Cables that leave a flexible busbar element's end must be gripped so that no pull reaches their welded terminals. Taking the cables' plane and mid-height as datum, four 8.9 mm cables lie 6.5 and 19.5 mm above and below, and a 7.3 mm earth cable 31 mm below; the grip goes in from the front, after the cables, through a slot 4.25 mm wide and 71.8 mm high in a plastic collar, which has an unused earth opening 31.5 mm above. A steel casing is later laid on with its inner face 17.2 mm in front of the cables, and there is 7.3 mm of room behind them. A fault can push neighbouring cables apart with 45 N; plastics must be V0, and 6,000 are needed per year.

Since the cables are already in place, the clamp is a comb, open at the back, that is pressed over them from the front. It is 4 mm thick and 71.2 mm high, an easy fit in the slot.

Its round seats are 0.7 mm smaller than the cables and squeeze the insulation. The throats are 1.3 mm smaller, so each cable snaps past and stays; over the last 4 mm they widen to the full cable size as a lead-in. Edges are rounded by 0.3 mm to spare the insulation.

The spine reaches to 16.9 mm in front, 0.3 mm short of the casing, which therefore keeps the comb in without a fastener. The solid upper end covers the unused earth opening.

PA6-GF30 V0 keeps the fingers stiff. With 45 N at the cable's centre, 4.1 mm from the root, the thinnest finger between two cables, 4.1 x 4 mm, sees 16 MPa. The finger below the earth cable is thinner, 1.3 mm at the cable's centre, and thickens towards its root. Its worst section, 1.5 mm in front of that centre and 1.66 mm thick, sees 45 x 1.5 / (4 x 1.66² / 6) = 37 MPa under the same load; even moist, the material bears some 80 MPa. A plain two-plate mould makes it.

The part in CadQuery (millimetres):

```python
"""Cable clamp. A comb whose round seats squeeze each wire's insulation. It shuts the collar's unused earth opening; the steel casing keeps it in."""

import cadquery as cq

DEPTH = 27.5
BACK = 9.5
WEB = BACK - DEPTH
SHEET = 0.8
PLAY = 0.3
WEB_IN = WEB + SHEET
POLE_PITCH = 13
POLES = {net: (1.5 - i) * POLE_PITCH for i, net in enumerate(["N", "L1", "L2", "L3"])}
EARTH_Z = -31
WIRE_D, EARTH_WIRE_D = 8.9, 7.3  # 25 mm2 in silicone, good for 106 A among four, and 16 mm2
ROOM_Z = 35.9
CLAMP_T, CLAMP_Y, CLAMP_SQUEEZE, CLAMP_PINCH, CLAMP_LEAD = 4, 7, 0.7, 1.3, 4


def both_sides(half):
    return [(u, -v) for u, v in reversed(half)] + half


clamp = (
    cq.Workplane("YZ")
    .moveTo((WEB_IN + PLAY + CLAMP_Y) / 2, 0)
    .rect(CLAMP_Y - WEB_IN - PLAY, 2 * (ROOM_Z - PLAY))
    .extrude(CLAMP_T / 2, both=True)
)
for z, d in [*[(z, WIRE_D) for z in POLES.values()], (EARTH_Z, EARTH_WIRE_D)]:
    throat = (d - CLAMP_PINCH) / 2
    seat = (
        cq.Workplane("YZ", origin=(0, 0, z))
        .circle((d - CLAMP_SQUEEZE) / 2)
        .extrude(CLAMP_T, both=True)
        .polyline(both_sides([(CLAMP_Y, d / 2), (CLAMP_Y - CLAMP_LEAD, throat), (0, throat)]))
        .close()
        .extrude(CLAMP_T, both=True)
    )
    clamp = clamp.cut(seat)

result = clamp.faces("|X").edges().fillet(PLAY)
```
